- Covers the free end of a turning shaft on a sewing machine's arm, so that no hand or sleeve meets it.
- Datum: the shaft's axis and the machined face round its bearing, 70 mm across.
- The shaft is 15 mm thick, stands 41 mm out of that face and turns at up to 2,500 rpm.
- A steel ring, 58 mm outside and 1.5 mm thick, lies on the face and holds the bearing. It must stay clamped.
- Three M4 tapped holes, 14 mm deep, lie on a 25 mm radius, 120 degrees apart. They pass through the ring and serve ring and cap together.
- A handwheel below reaches 68 mm out; the cap should not pass it.
- Indoors, with traces of oil. 2,000 pieces yearly.

Apart from its screws, only a knock loads this piece, so a moulded ABS shell with 2 mm walls will do. It is 70 mm across at the rim, like the face that it covers, and narrows to a 38 mm nose. The nose ends 50 mm from the face, which leaves 7 mm inside it beyond the shaft's end.

The same screws must clamp the bearing's ring. Three wells therefore go down through the flange and stand on the ring with 2 mm floors. The rim stops 0.8 mm short of the machined face, so the screws' force goes into the ring and not into the rim. An M4 x 12 screw keeps 8.5 mm of thread in the arm.

Bare floors don't keep the ring clamped. Tightened to 1.5 N m, a screw pulls with about 1.9 kN, and round a plain 4.5 mm hole its head has some 22 mm² of floor under it: that is about 85 MPa, and ABS yields at about 45. Such floors creep and the screws go slack. The hole in each floor is therefore 5.6 mm wide and takes a sleeve of drawn free-cutting steel, 4.3 mm inside, 5.5 mm outside and 1.95 mm long, which goes in on its screw. The sleeve carries the screw's force to the ring at about 205 MPa, half of what its steel bears. The head only nips the floor: the 13 mm² left under it yield at about 0.6 kN, so the head always comes down on the steel.

The wells and the nose taper for the mould, and the outer corners are well rounded.

The part in build123d (millimetres):

```python
"""Shaft cap. Covers the arm shaft's free end."""

import math
from build123d import *

SLEEVE_HOLE = 5.6  # in each well's floor, for a steel sleeve 4.3 x 5.5 x 1.95 that carries the screw's force to the ring
LUG_ROOT = 2
COVER_SHEET = 1.5
RETAINER_CIRCLE, CAP_SCREW_ANGLES = 25, (90, 210, 330)
CAP_FLANGE, CAP_NOSE, CAP_NOSE_D, CAP_WALL, CAP_GAP = 16.5, 50, 38, 2, 0.8  # the shaft cap
CAP_SEAT = 70
ADD = Mode.ADD
CUT = Mode.SUBTRACT
HERE = Location()


def polar(radius, angle, centre=(0, 0)):
    return centre[0] + radius * math.cos(math.radians(angle)), centre[1] + radius * math.sin(math.radians(angle))


def outline(points):
    with BuildSketch() as sketch:
        Polygon(*[p[:2] for p in points], align=None)
        for u, v, radius in [p for p in points if len(p) > 2 and p[2]]:
            fillet(sketch.vertices().sort_by_distance((u, v, 0))[0], radius)
    return sketch.sketch


def blend(radius=LUG_ROOT, pick=lambda edge: True):
    """Rounds the edges that the last feature left; pick chooses among them by their bounding boxes."""
    fillet([edge for edge in edges(Select.NEW) if pick(edge.bounding_box())], radius)


def turned(profile, mode=ADD, at=HERE):
    """Revolves an outline of (radius, z) about z."""
    add(at * revolve(Plane.XZ * outline(profile), Axis.Z, mode=Mode.PRIVATE), mode=mode)


rim, nose, wall = CAP_SEAT / 2, CAP_NOSE_D / 2, CAP_WALL
wells = [Pos(*polar(RETAINER_CIRCLE, angle), COVER_SHEET) for angle in CAP_SCREW_ANGLES]  # for the screws of the bearing's retainer
with BuildPart() as cap:
    turned([(rim, CAP_GAP), (rim - 0.5, CAP_FLANGE, 4.5), (nose, CAP_FLANGE, 1), (nose - 0.7, CAP_NOSE, 4), (0, CAP_NOSE), (0, CAP_NOSE - wall),
            (nose - 0.7 - wall, CAP_NOSE - wall, 2), (nose - wall, CAP_FLANGE - wall, 1), (rim - 0.5 - wall, CAP_FLANGE - wall, 1), (rim - wall, CAP_GAP)])
    with BuildPart():
        for place in wells:
            turned([(0, 0), (5.5, 0, 1.5), (5.8, CAP_FLANGE - 3), (0, CAP_FLANGE - 3)], at=place)
    blend(0.6)
    for place in wells:
        turned([(0, 0), (SLEEVE_HOLE / 2, 0), (SLEEVE_HOLE / 2 + 0.05, wall), (4, wall, 0.5), (4.3, CAP_FLANGE), (0, CAP_FLANGE)], CUT, place)

result = cap.part
```
